A toy robot shuffles forward because its wheels roll one way only. Design the wheel body; tyre and pawl exist.

Datum: the axle's axis, x from the middle between the cheeks that hold the axle, toward the toy's left.
- Axle: steel, fixed, 2 mm across. The cheeks stand at x ±4.45.
- Tyre: soft rubber, 12 mm outside, 9 mm bore, 4.9 mm wide. It must not creep.
- Pawl: polyamide, its blade from x 2.3 to 4.1. It drops by its own weight, and its tip rests 4.6 mm above the axle. It may shift sideways by 0.35 mm and must not rub on the tyre.
- Rolling backward must be stopped within 3 mm of travel, against 5 N at the tread.
- Rolling forward must be easy, without lubricant on the pawl.
- 800,000 a year, four for each toy.

Three millimetres at the tread, out of π × 12 = 37.7 mm, ask for at least 13 teeth. I take 14, which gives 2.7 mm. The ratchet ring is 2.5 mm wide, with teeth from 4.5 to 5.4 mm radius, so the pawl's tip lands close to their roots. They carry 5 × 6/5 = 6 N, which is little.

Ring and tyre seat are one moulding in acetal, which runs dry on steel and against the polyamide pawl. The seat is 9.27 mm across and stretches the tyre by 3%, so it grips. A flange 0.7 mm thick keeps tyre and pawl apart. Its rim touches nothing, so the mould's gate goes there.

The body is 8.2 mm wide and has 0.35 mm of play to each cheek. The blade stands 0.7 mm off the flange, which is just enough when both pieces shift 0.35 mm toward each other. A deep ring-shaped recess from the tyre's side, and a shallow one from the other, keep the walls thin and the wheel round. The bore is 2.15 mm.

CAD program (build123d, mm):

```python
"""Wheel. About z, which is the brief's x; it rolls forward when it turns counter-clockwise, and a tooth's face stands at 90 degrees."""

import math
from build123d import *

PIN = 2
RUN = 0.15
TYRE_WIDE = 5
TYRE_BORE = 9
RATCHET_TEETH, RATCHET_ROOT, RATCHET_TIP, RATCHET_WIDE = 14, 4.5, 5.4, 2.5
WHEEL_FLANGE = 0.7  # between tyre and ratchet; its rim, which touches nothing, carries the gate mark
WHEEL_HALF = (TYRE_WIDE + WHEEL_FLANGE + RATCHET_WIDE) / 2
RATCHET_CORE = 0.6  # a recess that thins the wheel's web


def sin(angle):
    return math.sin(math.radians(angle))


def cos(angle):
    return math.cos(math.radians(angle))


def turned(profile, axis=Axis.Z):
    """The solid of revolution of a closed profile of (radius, z); a list among the points is a spline through them."""
    runs = [[Vector(r, 0, z) for r, z in (step if isinstance(step, list) else [step])] for step in profile]
    edges = []
    for run, after in zip(runs, runs[1:] + runs[:1]):
        edges += [Edge.make_spline(run)] if len(run) > 1 else []
        edges.append(Edge.make_line(run[-1], after[0]))
    return Solid.revolve(Face(Wire(edges)), 360, axis)


step, face = 360 / RATCHET_TEETH, WHEEL_HALF - RATCHET_WIDE
teeth = [(r * cos(90 + k * step + a), r * sin(90 + k * step + a)) for k in range(RATCHET_TEETH) for r, a in ((RATCHET_ROOT, 0), (RATCHET_TIP, 0), (RATCHET_TIP, 4))]
with BuildPart() as p:
    with BuildSketch(Plane.XY.offset(face)):
        Polygon(*teeth, align=None)
    extrude(amount=RATCHET_WIDE)
    with BuildSketch(Plane.XY.offset(face)):
        Circle(RATCHET_TIP + 0.05)
    extrude(amount=-WHEEL_FLANGE)
    with BuildSketch(Plane.XY.offset(face - WHEEL_FLANGE)):
        Circle(1.03 * TYRE_BORE / 2)  # stretches the tyre
    extrude(amount=-TYRE_WIDE)
    chamfer(p.edges().group_by(Axis.Z)[0], 0.3)
    add(turned([(2.15, -WHEEL_HALF - 1), (3.45, -WHEEL_HALF - 1), (3.3, face), (2.25, face)]), mode=Mode.SUBTRACT)
    add(turned([(1.8, WHEEL_HALF), (3.8, WHEEL_HALF), (3.6, WHEEL_HALF - RATCHET_CORE), (2, WHEEL_HALF - RATCHET_CORE)]), mode=Mode.SUBTRACT)
    Cylinder((PIN + RUN) / 2, 20, mode=Mode.SUBTRACT)

result = p.part
```
